- Passes torque between two neighbours in the wheel drive of a robot vacuum. 200,000 a year.
- It turns on a fixed 2 mm steel pin between two thrust faces 8.2 mm apart. Depth counts from the inner face.
- Driven by: a nylon pinion of 12 teeth, module 0.6, shifted out by 0.3, on a shaft 13.8 mm away, at depth 5.25 to 8.15.
- Drives: a nylon wheel of 38 teeth, module 0.7, shifted in by 0.3, 17.5 mm away, at depth 0.15 to 5.25.
- All teeth have a 20° pressure angle.
- Peak torque on the driven wheel is 0.5 N m, in both directions.
- Greased once, for life, in a closed case.

**Teeth.** The centre distances settle the counts: 2 × 13.8 / 0.6 - 12 = 34 for the wheel, and 2 × 17.5 / 0.7 - 38 = 12 for the pinion. Each is shifted opposite to its mate, which keeps the distances and thickens the small pinion's roots.

**Widths.** The driven wheel takes 0.5 N m / 13.3 mm = 38 N. The pinion projects 5.6 mm, so it covers that wheel's full 5.1 mm and leaves 0.5 mm beside it. Root stress is 38 / (5.1 × 0.7 × 0.3) = 35 MPa, which acetal bears at peaks. The larger wheel carries less force and needs only 2.3 mm.

**Material.** Both mates are nylon, so acetal gives a pair that wears slowly with little grease.

**Fit.** A 2.15 mm bore runs freely on the pin. The gear is 7.9 mm long, which leaves 0.3 mm of end play. Moulding it in one piece removes a joint between wheel and pinion.

The model, in build123d:

```python
"""Third gear. It is drawn from its outer end: z = 0 is the wheel's free face, at depth 8.05 with the end play halved, and z runs towards the inner thrust face."""

from math import acos, cos, degrees, pi, radians, sin, tan
from build123d import *

def polar(length, angle, start=(0, 0)):
    return start[0] + length * cos(radians(angle)), start[1] + length * sin(radians(angle))


DRAFT = 1
ARM_PLATE = 1.5
PINION, SHIFT, BACKLASH = 12, 0.3, 0.1
WHEEL_STAGES = [(0.5, 32), (0.5, 32), (0.6, 34), (0.7, 38)]  # module and wheel's teeth: 63.8 to 1
FACE = 2.3
GEAR_GAP = 0.5
GEAR_BORE = 2.15
PLANES = [ARM_PLATE + GEAR_GAP + k * (FACE + GEAR_GAP) for k in range(3)]


def disc(d, at=(0, 0)):
    return Face(Wire.make_circle(d / 2, Plane(origin=(*at, 0))))


def discs(d, points):
    return [disc(d, p) for p in points]


def prisms(sketches, start, end, angle=DRAFT, plane=Plane.XY):
    """Sketches extruded from start to end, narrowing by the draft angle (widening, if it is negative)."""
    solids, way = [], 1 if end > start else -1
    for sketch in sketches if isinstance(sketches, list) else [sketches]:
        for face in sketch.faces():
            solid = Solid.extrude(Pos(0, 0, start) * face, (0, 0, end - start))
            if angle:
                walls = [f for f in solid.faces() if abs(f.normal_at().Z) < 0.5]
                solid = solid.draft(walls, Plane(origin=(0, 0, start), z_dir=(0, 0, way)), angle)
            solids.append(plane.location * solid)
    return solids


def pocket(sketches, start, end, angle=DRAFT, plane=Plane.XY):
    add(prisms(sketches, start, end, angle, plane), mode=Mode.SUBTRACT)


def holes(d, points, start, end, plane=Plane.XY):
    pocket(discs(d, points), start, end, 0, plane)


def teeth(module, count, shift):
    """Involute spur gear with a tooth on the x axis."""
    pitch = module * count / 2
    base, root, tip = pitch * cos(radians(20)), pitch + module * (shift - 1.25), pitch + module * (shift + 1)
    roll = lambda r: tan(acos(min(base / r, 1))) - acos(min(base / r, 1))
    half = lambda r: degrees((module * (pi / 2 + 2 * shift * tan(radians(20))) - BACKLASH / 2) / (2 * pitch) + roll(pitch) - roll(r))
    levels = (root, (max(root, base) + tip) / 2, tip)
    edges = []
    for k in range(count):
        at, step = 360 * k / count, 360 / count
        rise, fall = [polar(r, at - half(r)) for r in levels], [polar(r, at + half(r)) for r in levels[::-1]]
        edges += [Edge.make_three_point_arc(*rise), Edge.make_line(rise[2], fall[0]), Edge.make_three_point_arc(*fall),
                  Edge.make_line(fall[2], polar(root, at + step - half(root)))]
    return Face(Wire(edges))


def pinion_teeth(stage):
    return teeth(stage[0], PINION, SHIFT)


def wheel_teeth(stage):
    return teeth(*stage, -SHIFT)


def cluster(stage, next_stage, pinion_width):
    """A wheel with the next stage's pinion on it."""
    with BuildPart() as gear:
        extrude(wheel_teeth(stage), FACE)
        extrude(pinion_teeth(next_stage), FACE + pinion_width)
        holes(GEAR_BORE, [(0, 0)], 0, FACE + pinion_width)
    return gear.part


result = cluster(*WHEEL_STAGES[2:4], PLANES[2] - PLANES[0])
```
